- Takes a 12 kV busbar through an earthed plate into the next switchgear panel, and holds it in a short circuit.
- Datum: the plate's inner face, on the hole's axis. The plate is 3 mm thick, with a Ø142 hole and four M8 bolts on a 120 mm square, put in from outside.
- The sleeved bar is 84 mm high and 14 mm thick. From 33 to 70 mm outward it steps 10 mm sideways, and runs on like that.
- Bare copper begins 130 mm outward and 150 mm inward. The next panel's bar ends 135 mm outward.
- Neighbouring axes are 270 mm apart.
- Needed: 120 mm through air from bare copper to the plate, and 240 mm along surfaces, in damp air.
- Fault load: 0.2 × 63² × 800/270 ≈ 2350 N across the bar, 2090 N of it along the bar's height.
- 900 a year.

Only 31 mm separates the bar's edge from the hole, so solid insulation must fill in for air. I cast the bushing in epoxy by pressure gelation, round four brass M8 inserts. The mould opens at right angles to the axis, which frees the sheds, and two tapered cores form the bores.

A flange, 150 mm square and 25 mm thick, sits on the plate's inner face. Its web has a slot of 85 × 15 mm, 0.5 mm larger than the sleeved bar all round. In a fault the bar's edge presses there with 2090 / (14 × 25) ≈ 6 MPa.

Tubes reach 125 mm outward and 105 mm inward. The outer one stops 5 mm short of the bare copper, which is 127 mm from the plate. Its five sheds add about 26 mm of surface each: 125 + 5 × 26 = 255 mm. At Ø140 they pass the hole. Three more stand on the inner tube.

The bore widens from Ø92 to Ø94, and the bar's sideways step clears it by about 2 mm.

The part in FreeCAD (millimetres):

```python
"""Wall bushing. It keeps the bare copper 127 from the plate through air, and 255 along its outer sheds.

z runs inward along the hole's axis from the plate's inner face; the bar's height lies along y.
"""

import itertools
import FreeCAD as App
import Part
from FreeCAD import Vector

RIGHT = Vector(1, 0, 0)
UP = Vector(0, 0, 1)
FLANGE, FLANGE_THICK, FLANGE_PITCH = 150, 25, 120
BUS_WIDTH = 80
BUS_THICK = 10
BUSHING_D, BUSHING_ENDS, BUSHING_SHEDS = 140, (-125, 105), (-113, -90, -67, -44, -21, 45, 69, 93)
SHRINK_WALL = 2
INSERT = (14, 21)  # diameter, length


def about(middle, size):
    return middle - size / 2, middle + size / 2


FLANGE_FIXING = [
    App.Placement(Vector(x, y, 0), App.Rotation(RIGHT, 180))
    for x, y in itertools.product(about(0, FLANGE_PITCH), about(0, FLANGE_PITCH))
]


def centred(size, thick, radius):
    """A block centred on z, standing on z = 0, with rounded upright edges."""
    block = Part.makeBox(size[0], size[1], thick, Vector(-size[0] / 2, -size[1] / 2, 0))
    upright = [e for e in block.Edges if e.BoundBox.ZLength > thick / 2]
    return block.makeFillet(radius, upright)


def turned(profile):
    """Revolves a profile of (radius, z) about z."""
    points = [Vector(x, 0, z) for x, z in profile]
    face = Part.Face(Part.makePolygon(points + points[:1]))
    return face.revolve(Vector(0, 0, 0), UP, 360)


def embed(shape, part, places):
    """Leaves the room of a cast-in part free."""
    return shape.cut([part.transformed(place.toMatrix()) for place in places])


def insert_body():
    r, length = INSERT[0] / 2, INSERT[1]
    waist = about(-length / 2, 4)
    return turned([(0, 0), (r, 0), (r, waist[1]), (r - 1, waist[1]), (r - 1, waist[0]), (r, waist[0]), (r, 1 - length), (r - 1, -length), (0, -length)])


def sheds(core, rim, places):
    """Points of a turned profile: creepage ribs on a core of that radius."""
    return [point for z in places for point in ((core, z - 5), (rim - 1, z - 2.5), (rim, z - 1), (rim, z + 1), (rim - 1, z + 2.5), (core, z + 5))]


r, ends = BUSHING_D / 2, BUSHING_ENDS
core, bore = r - 16, r - 23
bushing = turned([(0, 0), (bore - 1, 0), (bore, ends[0]), (core, ends[0]), *sheds(core, r, BUSHING_SHEDS), (core, ends[1]), (bore, ends[1]), (bore - 1, FLANGE_THICK), (0, FLANGE_THICK)])
bushing = bushing.fuse(centred((FLANGE, FLANGE), FLANGE_THICK, 15)).removeSplitter()
bushing = bushing.cut(centred([size + 2 * SHRINK_WALL + 1 for size in (BUS_THICK, BUS_WIDTH)], FLANGE_THICK, 3))
bushing = embed(bushing, insert_body(), FLANGE_FIXING)

result = bushing.removeSplitter()
Part.show(result)
```
